When a camera is on air, a red bar lights up on the side of its motorised head. Design the bar's lens, which also carries its lamp board.

Datum is the slot's centre on the housing's inner face. The slot is 57 mm long and 6.4 mm wide with round ends, in a 2.5 mm wall. A seam runs along its middle. The back cover holds the lens; its inner face is rebated for 2.2 mm from the seam. The front shell is already in place when the cover closes, so lens and shell slide past each other across the slot's width. The lamp board is 44 x 12 x 1 mm, with white LEDs at 0, ±6 and ±17.4 mm along the slot and 2.4 mm holes at ±12.5 mm for 2.2 mm tapping screws. The bar should be seen from the side as well, and look evenly lit. Indoor use, 2,000 a year.

Red-tinted polycarbonate of a light-diffusing grade colours the white LEDs' light, takes knocks and holds tapping screws, so lens and lamp holder can be one moulding, opened straight through the slot.

The bar is 0.3 mm smaller than the slot each way. It stands 2.5 mm proud with a 2.9 mm rounded edge, which makes it visible from the side.

Behind the wall is a 61 x 12 mm flange. Only a land on the cover's half, starting 2.4 mm from the seam and so clear of the rebate, touches the housing and is bonded. The rest lies 0.25 mm lower, so it slides under the shell without scraping.

The bar is hollowed from behind to leave about 2 mm at its front. A clear tint would show each LED as a bright dot, and a small hollow dome over each wouldn't cure that: 2.3 mm across and 8 mm from the board, it would catch only about 2% of its LED's light. The diffusing grade blurs the dots, so the hollow's roof is plain.

With the 44 mm board the bar's ends would still get only about an eighth of the light at its middle. The board's designer is therefore asked for a board of the bar's own, 56 mm long and otherwise the same, with six LEDs, at ±5.5, ±17 and ±26 mm. The bar's front is 10.2 mm from the board; at d mm along the bar from an LED it gets (104/(104 + d²))² of the light straight over that LED. Over the six this adds up to 1.14 at the ends, 1.38 in the middle and 1.56 at the brightest spots, so the darkest spots, the ends, get about 0.73 of the brightest. Where the plastic is solid, over the posts and at the ends, it takes some more.

Two posts, 4.4 mm across at their ends, hold the board 3.7 mm off the flange. Their screw holes continue as cores into the bar, which avoids thick spots that would sink.

The model, in FreeCAD:

```python
"""Tally lens, of light-diffusing polycarbonate. A land at z = 0 is bonded to the cover; the rest of the flange slides under the front shell."""

import math
import FreeCAD as App
import Part
from FreeCAD import Vector

WALL = 2.5
TALLY_L = 57
TALLY_W = 6.4
TALLY_PROUD = 2.5
TALLY_CROWN = 2.9
LIP_H = 2
SLIDE_PLAY = 0.25
LAMP_W = 12
LAMP_SCREW = 12.5
LAMP_POST = 3.7
LENS_FLANGE = 1.5


def tan(degrees):
    return math.tan(math.radians(degrees))


def post(d, low, high, draft):
    """A drafted boss or cored hole at each lamp screw: d across at high, wider at low."""
    wide, tall = d / 2 + abs(high - low) * tan(draft), abs(high - low)
    r1, r2 = (wide, d / 2) if high > low else (d / 2, wide)
    return [Part.makeCone(r1, r2, tall, Vector(x, y, min(low, high))) for x, y in LAMP_SCREWS]


def block(xs, ys, zs):
    size = [abs(b - a) for a, b in (xs, ys, zs)]
    return Part.makeBox(*size, Vector(min(xs), min(ys), min(zs)))


def slot(length, width, low, high, taper):
    """A round-ended bar along x, centred on the z axis: full size at low, narrower at high."""
    c = (length - width) / 2
    wide = width / 2
    narrow = wide - (high - low) * tan(taper)
    section = Part.Face(Part.makePolygon([
        Vector(0, 0, low),
        Vector(0, wide, low),
        Vector(0, narrow, high),
        Vector(0, 0, high),
        Vector(0, 0, low),
    ]))
    side = section.translated(Vector(-c, 0, 0)).extrude(Vector(2 * c, 0, 0))
    end = section.translated(Vector(c, 0, 0)).revolve(Vector(c, 0, 0), Vector(0, 0, -1), 180)
    turned = [s.rotated(Vector(0, 0, 0), Vector(0, 0, 1), 180) for s in (side, end)]
    return side.fuse([end] + turned).removeSplitter()


LAMP_SCREWS = [(-LAMP_SCREW, 0), (LAMP_SCREW, 0)]
LAMP_SEAT = -LENS_FLANGE - LAMP_POST


def lamp_posts(body, root):
    body = body.fuse(post(4.4, root, LAMP_SEAT, 1)).removeSplitter()
    return body.cut(post(1.7, LAMP_SEAT, LAMP_SEAT + 6.2, 0.5))


high = WALL + TALLY_PROUD
lens = slot(TALLY_L - 0.3, TALLY_W - 0.3, -SLIDE_PLAY, high, 1)
lens = lens.makeFillet(TALLY_CROWN, [e for e in lens.Edges if e.CenterOfMass.z > high - 0.01])

flange_l = TALLY_L + 4
flange = block((-flange_l / 2, flange_l / 2), (-LAMP_W / 2, LAMP_W / 2), (-LENS_FLANGE, -SLIDE_PLAY))
flange = flange.makeFillet(2, [e for e in flange.Edges if e.BoundBox.ZLength > 1])
land = block((-TALLY_L / 2, TALLY_L / 2), (-LAMP_W / 2, -LIP_H - 0.4), (-SLIDE_PLAY, 0))
lens = lens.fuse([flange, land]).removeSplitter()

pocket = slot(11, 3, -LENS_FLANGE, high - 2, 2)
lens = lens.cut([
    slot(2 * LAMP_SCREW - 5.5, 3, -LENS_FLANGE, high - 2, 2),
    pocket.translated(Vector(-LAMP_SCREW - 8.3, 0, 0)),
    pocket.translated(Vector(LAMP_SCREW + 8.3, 0, 0)),
])
lens = lamp_posts(lens, 0.2 - LENS_FLANGE)
lens = lens.cut(post(1.6, LAMP_SEAT + 6, high - 2, 0.5))

result = lens.removeSplitter()
Part.show(result)
```
